The slewing ring under a robot's column must be kept from dust and fingers, yet be greased from outside. Heights are measured down from the top face of the column's round flange; everything turns except where noted.

- Flange: 571.8 mm in diameter, 29.5 thick. The part is fixed to its rim.
- Below it: a 540 mm turntable down to 59 mm, then the 486 mm ring down to 105 mm.
- Fixed housing top: at 95 mm. It must not be touched.
- Fixed sensor: outside, from a radius of 293 mm.
- Two grease nipples: 75 mm down, 22.5 degrees to each side of the back, their tips at a radius of 256 mm. A grease gun's nozzle must reach them.
- A stop dog is welded to the outside; its load goes mainly into the flange.
- Quantity: 60 a year.

A plain ring round the flange covers the gap. It is a strip of 4 mm S235, laser-cut with its two ports, rolled, closed round the flange and welded at the seam. Rolling needs no tool of its own, which suits 60 a year; a spun or pressed drum would.

The outside is 580 mm across, 3 mm inside the sensor's radius. The inside is 572 mm, so only 0.1 mm lies between it and the flange's rim before the seam closes.

The height is 89 mm. Flush with the flange's top, it ends 6 mm above the fixed housing and hides the turntable and the upper 30 mm of the ring.

The ports are 18 mm holes, 14 mm above the lower edge and in line with the nipples. The nipple tips stand 30 mm inside the wall, and the nozzle passes through.

A push-in rubber plug, bought for an 18 mm hole in a 4 mm wall, closes each port and is taken out only for greasing. An open 18 mm hole lets in dust and a finger, and the turning column would carry that finger past the fixed sensor, 3 mm from the wall. The plug's rim may stand 1 mm proud at most, which leaves 2 mm to the sensor.

CAD program (build123d, mm):

```python
"""Drum skirt. z = 0 is its lower edge, 89 mm below the flange's top face, and z points up; the column's back is at +y."""

from math import cos, radians, sin
from typing import NamedTuple
from build123d import *

DOWN = (0, 0, -1)
STAND, HANG = (Align.CENTER, Align.CENTER, Align.MIN), (Align.CENTER, Align.CENTER, Align.MAX)
DRILL_POINT = 0.3  # length of a 118 degree point, in diameters
RUN_OUT = 3  # pitches of core hole under a blind thread
LEAD_IN = 0.5
GRIND = 0.5  # one cut of the grinder, off a plate or pad whose face seats


class Holes(NamedTuple):
    """Like holes: the points where the tool enters, and the way it goes."""

    at: list
    d: float
    depth: float
    way: tuple = DOWN
    seat: tuple = ()
    pitch: float = 0
    reamed: bool = False
    blind: bool = False

    @property
    def core(self):
        return round(self.d - self.pitch, 1)


def on(points, z):
    return [(x, y, z) for x, y in points]


def circle(diameter, count, start=0.0):
    angles = [radians(start + 360 * k / count) for k in range(count)]
    return [(diameter / 2 * cos(a), diameter / 2 * sin(a)) for a in angles]


GUIDE_H = 48
PAD_T = 15 - GRIND
BEAM_H = 100
SADDLE_T = 20 - GRIND
SADDLE_Z = BEAM_H + PAD_T + GUIDE_H
DECK_Z = SADDLE_Z + SADDLE_T
BASE_T = 25 - GRIND
BASE_TOP = DECK_Z + BASE_T
SEAT_H = 88
RING_H = 56
RING_Z = BASE_TOP + SEAT_H
NIPPLE_ANGLES, NIPPLE_Z, GREASE_PORT_D = (67.5, 112.5), 40, 18  # greased through the back of the skirt; a rubber plug, its rim 1 mm proud at most, closes each port
TURNTABLE_T = 30 - GRIND
TURNTABLE_Z = RING_Z + RING_H
DRUM_D, SKIRT_T, SKIRT_H, FLANGE_T = 580, 4, 89, 30 - GRIND
FLANGE_Z = TURNTABLE_Z + TURNTABLE_T
MAST_Z = FLANGE_Z + FLANGE_T
GREASE_PORT_Z = RING_Z + NIPPLE_Z - MAST_Z + SKIRT_H
SKIRT_HOLES = [Holes(on(circle(DRUM_D, 1, a), GREASE_PORT_Z), GREASE_PORT_D, 2 * SKIRT_T, (-cos(radians(a)), -sin(radians(a)), 0)) for a in NIPPLE_ANGLES]


def drill(*rows):
    """Cuts rows of holes into the part that is being built."""
    for row in rows:
        mouths = [Plane(p, z_dir=-Vector(row.way)) for p in row.at]
        with Locations(*mouths):
            Cylinder(row.d / 2, row.depth, align=HANG, mode=Mode.SUBTRACT)
            if row.seat:
                Cylinder(row.seat[0] / 2, row.seat[1], align=HANG, mode=Mode.SUBTRACT)
            if row.reamed:
                Cone(row.d / 2, row.d / 2 + LEAD_IN, LEAD_IN, align=HANG, mode=Mode.SUBTRACT)
        if row.blind:
            core, depth = row.core, row.depth + RUN_OUT * row.pitch
            with Locations(*[m.offset(-depth) for m in mouths]):
                Cylinder(core / 2, depth, align=STAND, mode=Mode.SUBTRACT)
                Cone(0, core / 2, DRILL_POINT * core, align=HANG, mode=Mode.SUBTRACT)


with BuildPart() as skirt:
    with BuildSketch():
        Circle(DRUM_D / 2)
        Circle(DRUM_D / 2 - SKIRT_T, mode=Mode.SUBTRACT)
    extrude(amount=SKIRT_H)
    drill(*SKIRT_HOLES)

result = skirt.part
```
